Under a gripper, a slim arm carries a comb that goes beneath a stack of fins; this beam is its backbone. A post of 30 mm square steel tube, with 2 mm walls and open at the top, stands on the beam's root end, a 4 mm steel diagonal meets its top 422 to 537 mm further on, and a 40 mm tube hangs below it in three clamps, centred 30, 287 and 662 mm from the root end, each with two M6 threads 22 mm apart. The comb, 970 mm ahead of the post, may see 120 N downward and, if it catches on something, 1,200 N sideways, the peak push of the drive that shifts the arm; 1,200 beams a year.

Post and diagonal are steel, so a steel beam can simply be welded to both. I saw it from 30 x 30 x 2 mm S235 tube, 697 mm long, which ends 35 mm beyond the middle of the last clamp.

The diagonal carries most of the weight, but does little sideways. There the beam passes the load into the post: 1,200 × 970 / 1,800 mm³ = 647 MPa, against a yield of 235. It bends for good from 436 N on. A stronger beam alone wouldn't help: the same catch twists the post, whose walls then see 1,200 × 970 / (2 × 28² × 2) = 371 MPa of shear, and S235 yields at 136. I have therefore asked the designer of the sideways drive to limit its torque to 0.16 N m. Its screw, with a lead of 4 mm and an efficiency of 0.85, then pushes with 2π × 160 × 0.85 / 4 = 214 N, which leaves 115 MPa in the beam and 66 in the post. The limit is a setting of the drive and has no shape in the model. Until it is set, the drive mustn't shift the arm.

Screws through both walls would crush the tube. Each of the six places therefore has a 12 mm hole in the top wall, which lets the screw's head through, and a 6.6 mm hole in the bottom wall, on which it bears. The rearmost screw goes in down the open post. The beam is painted after welding.

The model, in CadQuery:

```python
"""Brace beam, along y: its root end is at y = -113, its front end at y = -810, and its top faces +z."""

import cadquery as cq

M6 = 6
M6_CLEAR = 6.6

ADAPTER_T = 15
BEAM_DEEP = 50
BEAM_FRONT = -ADAPTER_T - BEAM_DEEP
CARRIAGE_H = 28
UPRIGHT = 50
PLATE_T = 10
PLATE_BACK = BEAM_FRONT - CARRIAGE_H
UPRIGHT_Y = PLATE_BACK - PLATE_T - UPRIGHT / 2
BLOCK_SCREWS = 11
BRACE = 30
BRACE_WALL = 2
BRACE_END = -810
BLOCK_YS = (-143, -400, -775)
BRACE_HOLES = [(0, y + s) for y in BLOCK_YS for s in (-BLOCK_SCREWS, BLOCK_SCREWS)]


def box_tube(w, h, wall, start, end):
    outside = cq.Workplane("XZ", origin=(0, start, 0)).rect(w, h).extrude(start - end).edges("|Y").fillet(2 * wall)
    inside = (
        cq.Workplane("XZ", origin=(0, start, 0))
        .rect(w - 2 * wall, h - 2 * wall)
        .extrude(start - end)
        .edges("|Y")
        .fillet(wall)
    )
    return outside.cut(inside)


def through_tube(tube, m, clear, across, spots):
    """The head passes the near wall of a tube and bears on the far one."""
    return (
        tube.copyWorkplane(cq.Workplane("XY", origin=(0, 0, across / 2)))
        .pushPoints(spots)
        .cboreHole(clear, 2 * m, across / 3)
    )


beam = box_tube(BRACE, BRACE, BRACE_WALL, BRACE_END, UPRIGHT_Y + BRACE / 2)
beam = through_tube(beam, M6, M6_CLEAR, BRACE, BRACE_HOLES)

result = beam
```
